A toothed pulley that takes a servo motor's torque to a belt inside a robot's arm housing.

- Distances run from the motor's mounting face, along its shaft.
- Shaft: 19 mm, ending at 40, with a shoulder at 6, a 6 × 6 mm key from 9 to 33 and an M6 thread 16 mm deep in its end.
- Belt: HTD 8M, 12 mm wide, from 70.5 to 82.5. The other pulley has 28 teeth, the ratio is 1:1, and it guides the belt's far edge only.
- Motor and pulley go in together through a round hole of 88 mm, up to 3 mm off centre.
- 4.5 Nm steady, 14 Nm peak, 4,330 rpm.
- It must come off the shaft for service.
- Dry, closed room. 600 a year.

The belt runs far from the motor, so this is a 28-tooth pulley on a long hub. Teeth 13 mm wide sit at the tip, and a 40 mm hub runs back to the shaft's shoulder, 77 mm overall.

The other pulley guards the belt's far edge, so the single flange stands on the motor's side. At 77 mm across it passes the 88 mm hole with 5.5 mm all round, and still 2.5 mm when the motor goes in 3 mm off centre.

A 19.04 mm bore slides on by hand. One M6 × 55 screw through the solid front clamps the hub against the shoulder, with 12 mm of thread in the shaft. The key carries the torque: 14 Nm is 1,470 N, or about 25 MPa on its side.

C45 bar is turned in one chucking for bore and tooth diameter, and the grooves are then milled. The keyway has to be slotted from the motor's end, and in solid metal the tool couldn't run out. So it ends in a turned recess, from 34 to 38 mm from the motor's face. The keyway's corners lie on 25.3 mm, and the recess is 26 mm across. A moulding tool or powder die wouldn't pay for 600.

CAD program (CadQuery, mm):

```python
"""A4 motor pulley. z = 0 is its tip, 83 from the motor's mounting face, and z rises toward the motor."""

import math
import cadquery as cq

PLAY = 0.04
CLEAR = {3: 3.4, 4: 4.5, 5: 5.5, 6: 6.6, 8: 9, 10: 11, 12: 13.5, 20: 22}
ARM_REAR = -222
WRIST_MOTOR_SHAFT = 19
BELT_PITCH = 8
BELT_LINE = 0.69
REAR_TEETH = 28
PULLEY_FACE = 13
PULLEY_FLANGE = 1.5
FLANGE_OVER = 7
GROOVE_DEEP, GROOVE_ROOT, GROOVE_FLARE, GROOVE_TIP = 3.6, 2.65, 9, 0.95  # ISO 13050 H8M: depth, bottom radius, flare of each flank and tip radius
A4_BELT_X = -152
MOTOR_KEY = (6, 6, 3.5)


def pulley_d(teeth):
    return teeth * BELT_PITCH / math.pi - 2 * BELT_LINE


def flange_d(teeth):
    return round(pulley_d(teeth) + FLANGE_OVER)


def belt_groove(teeth, beyond=1.05):
    """One groove on +x: a round bottom, flared flanks and rounded tips."""
    r, flare = pulley_d(teeth) / 2, math.radians(GROOVE_FLARE)
    apex, mouth = r - GROOVE_DEEP + GROOVE_ROOT - GROOVE_ROOT / math.sin(flare), r - 0.1
    half = (mouth - apex) * math.tan(flare)
    side = [(mouth, half), (mouth, half + beyond), (r + 8, half + beyond)]
    return (
        cq.Workplane("XY")
        .polyline([*side[::-1], (apex, 0), *((u, -v) for u, v in side)])
        .close()
        .extrude(PULLEY_FACE)
        .edges("|Z")
        .edges(cq.selectors.BoxSelector((mouth - 1, -half - 0.5, -1), (mouth + 1, half + 0.5, PULLEY_FACE + 1)))
        .fillet(GROOVE_TIP)
        .edges("|Z and <X")
        .fillet(GROOVE_ROOT)
    )


HUB_END, HUB_DEEP, HUB_KEYWAY = -6, 36, 28  # a hub on a wrist motor's shaft: its shoulder, and the depths of its bore and keyway
HUB_RECESS = (26, 4)  # diameter and width of the recess in which the keyway's slotting tool runs out; the keyway's corners lie on 25.3
HUB_D = 40
EDGE = 0.3

end = A4_BELT_X + PULLEY_FACE - ARM_REAR + HUB_END

# The teeth run from z = 0 to the flange; the hub follows it
tooth_r, flange_r, hub_r = pulley_d(REAR_TEETH) / 2, flange_d(REAR_TEETH) / 2, HUB_D / 2
flange_end = PULLEY_FACE + PULLEY_FLANGE
outside = [
    (tooth_r - EDGE, 0),
    (tooth_r, EDGE),
    (tooth_r, PULLEY_FACE),
    (flange_r - EDGE, PULLEY_FACE),
    (flange_r, PULLEY_FACE + EDGE),
    (flange_r, flange_end - EDGE),
    (flange_r - EDGE, flange_end),
    (hub_r, flange_end),
    (hub_r, end - EDGE),
    (hub_r - EDGE, end),
]

# Bore and recess of a hub that slides onto the motor's keyed shaft; a screw clamps it against the shoulder
r, (d, width), stop = (WRIST_MOTOR_SHAFT + PLAY) / 2, HUB_RECESS, end - HUB_KEYWAY
inside = [
    (CLEAR[6] / 2, 0),
    (CLEAR[6] / 2, end - HUB_DEEP),
    (r, end - HUB_DEEP),
    (r, stop - width),
    (d / 2, stop - width),
    (d / 2, stop),
    (r, stop),
    (r, end - 0.5),
    (r + 0.5, end),
]

body = (
    cq.Workplane("XZ")
    .polyline([*outside, *inside[::-1]])
    .close()
    .revolve(360, (0, 0, 0), (0, 1, 0))
)

# Keyway
reach = WRIST_MOTOR_SHAFT / 2 + MOTOR_KEY[1] - MOTOR_KEY[2] + 0.3
keyway = (
    cq.Workplane("XY", origin=(0, 0, stop))
    .box(reach, MOTOR_KEY[0], HUB_KEYWAY, centered=(False, True, False))
)

# Teeth
groove = belt_groove(REAR_TEETH).val()
grooves = (
    cq.Workplane("XY")
    .polarArray(0, 180 / REAR_TEETH, 360, REAR_TEETH)
    .eachpoint(lambda loc: groove.moved(loc))
)

result = body.cut(keyway).cut(grooves)
```
